A low-voltage coil of foil is built round a tube, which insulates it from the earthed limb. 900 tubes are needed a year.

From the limb's axis, in plan:
- Limb with its bands: 120 wide, 342 deep.
- Packing between limb and tube: 16 thick on the long sides, 25 thick at the ends. It is driven in from above and must slide.
- At the rear a connecting bar, 60 wide and 6 thick, lies flat between the tube and the first turn of foil.

The finished coil is 690 high. The foil is wound under tension and must lie tight. The working voltage is 400 V, at class F temperatures.

Epoxy glass cloth, wound on an oblong mandrel and cured, gives a smooth tube without a seam, which insulates and lets the packing slide. The wall is 2 mm.

The bore is 152 wide: the 120 limb plus 16 each side. The front end is bowed, so that the foil presses on it as it is wound; it is 208 from the axis at its crown and leaves the 25 for packing beside it.

The rear is cut flat, its inner face 196 from the axis, just where the 25 packing ends. That flat is over 80 wide and seats the 60 bar without rocking. Its outer corners are rounded to 12, so the foil isn't creased there.

The tube is 690 long, the full height of the coil, so no turn faces the limb uncovered.

The model, in CadQuery:

```python
"""LV inner tube."""

from math import sqrt
import cadquery as cq

CLAMP_Y = 170
COIL_H = 690
BAND_T = 1
OBLONG_X, OBLONG_Y, OBLONG_R = 58, 164, 78
ARC_Y = OBLONG_Y - sqrt(OBLONG_R**2 - OBLONG_X**2)
LV_IN = 18
INNER_TUBE_T = 2
INNER_TUBE_R = 12
FOIL_IN = LV_IN + INNER_TUBE_T
END_GAP = 25  # for the packing at the ends, from the limb's bands to the tube
END_GAP_Y = CLAMP_Y + BAND_T + END_GAP / 2
BAR_T = 6
START_SEAT_Y = END_GAP_Y + END_GAP / 2 + INNER_TUBE_T + BAR_T  # the flat where the foil's start is welded on


def flattened(distance, y):
    """A coil layer's plan, cut straight across at y for a lead bar."""
    side = OBLONG_X + distance
    radius = OBLONG_R + distance
    corner_x = OBLONG_X * (1 + distance / OBLONG_R)
    corner_y = OBLONG_Y + (OBLONG_Y - ARC_Y) * distance / OBLONG_R
    flat_x = sqrt(radius**2 - (y - ARC_Y) ** 2)
    return (
        cq.Workplane("XY")
        .workplane(offset=-COIL_H / 2)
        .moveTo(side, -OBLONG_Y)
        .lineTo(side, OBLONG_Y)
        .radiusArc((corner_x, corner_y), -distance)
        .radiusArc((flat_x, y), -radius)
        .lineTo(-flat_x, y)
        .radiusArc((-corner_x, corner_y), -radius)
        .radiusArc((-side, OBLONG_Y), -distance)
        .lineTo(-side, -OBLONG_Y)
        .radiusArc((-corner_x, -corner_y), -distance)
        .radiusArc((corner_x, -corner_y), -radius)
        .radiusArc((side, -OBLONG_Y), -distance)
        .close()
    )


# A glass epoxy tube under the first turn and the start bar, which insulates them from the limb
flat = START_SEAT_Y - BAR_T
bore = (
    flattened(LV_IN, flat - INNER_TUBE_T)
    .extrude(COIL_H)
    .edges("|Z")
    .edges(">Y")
    .fillet(INNER_TUBE_R - INNER_TUBE_T)
)
tube = (
    flattened(FOIL_IN, flat)
    .extrude(COIL_H)
    .edges("|Z")
    .edges(">Y")
    .fillet(INNER_TUBE_R)
    .cut(bore)
)

result = tube
```
